A rubber splash flap, 56 mm wide and 3 mm thick, hangs from the end of a stone saw's blade guard and is dragged over the slab all day. Two M5 button screws, 28 mm apart, hold it to the guard's steel rim, 16 mm above the rim's lower edge. Something must spread their pressure so that the rubber does not tear out at the holes, without hindering the flap below the rim. The place is always wet, and the flap is a wearing part that users change themselves. We need 60 a year.

Screw heads alone would press on two small spots of soft rubber. A flat strip the full 56 mm width of the flap turns that into one clamped band.

It is 24 mm high with the holes at mid-height, so its lower edge ends 4 mm above the rim's. Below the rim the flap is therefore free to swing. At 3 mm thick, mild steel stays flat between two screws only 28 mm apart.

The strip is laser-cut with its two 5.5 mm holes and needs no bend. Its edges are then rounded by about 0.5 mm, as the dragged flap bends outward over the lower one and a sharp edge would cut it. Zinc plating delays rust but does not stop it where it is always wet. The strip goes back on with each new flap, and is itself replaced once rust has roughened the lower edge, where the rubber bends and would chafe through.

The model, in build123d:

```python
"""Flap strip. Its face on the flap is x = 0; y and z are measured from the middle of the blade, and the rim's lower edge is at z = -38."""

from build123d import *

X = Vector(1, 0, 0)


def grid(xs, ys, zs):
    """Points at every x, y and z; each is a number or several."""
    xs, ys, zs = (v if isinstance(v, (tuple, list)) else (v,) for v in (xs, ys, zs))
    return [Vector(x, y, z) for x in xs for y in ys for z in zs]


CLEAR = {3: 3.4, 4: 4.5, 5: 5.5, 6: 6.6, 8: 9, 10: 11, 12: 13.5, 16: 17.5, 24: 26}
NOSE_Y = 39
GUARD_BACK_T = 4
POST = (20, 66)
GUARD_BACK_Y = NOSE_Y - GUARD_BACK_T
GUARD_MID_Y = GUARD_BACK_Y - POST[1] / 2
RIM_HOLES = grid(0, (GUARD_MID_Y - 14, GUARD_MID_Y + 14), -22)


def along(point, way):
    return Location(Plane(origin=point, z_dir=way))


def block(xs, ys, zs, mode=Mode.ADD):
    with Locations((sum(xs) / 2, sum(ys) / 2, sum(zs) / 2)):
        Box(abs(xs[1] - xs[0]), abs(ys[1] - ys[0]), abs(zs[1] - zs[0]), mode=mode)


def boss(points, way, d, length, mode=Mode.ADD):
    with Locations(*[along(p, way) for p in points]):
        Cylinder(d / 2, length, align=(Align.CENTER, Align.CENTER, Align.MIN), mode=mode)


def drill(points, way, d, depth):
    boss(points, way, d, depth, Mode.SUBTRACT)


FLAP_T = 3

with BuildPart() as part:
    block((-FLAP_T, 0), (GUARD_MID_Y - 28, GUARD_MID_Y + 28), (RIM_HOLES[0].Z - 12, RIM_HOLES[0].Z + 12))
    drill(RIM_HOLES, -X, CLEAR[5], FLAP_T)

result = part.part
```
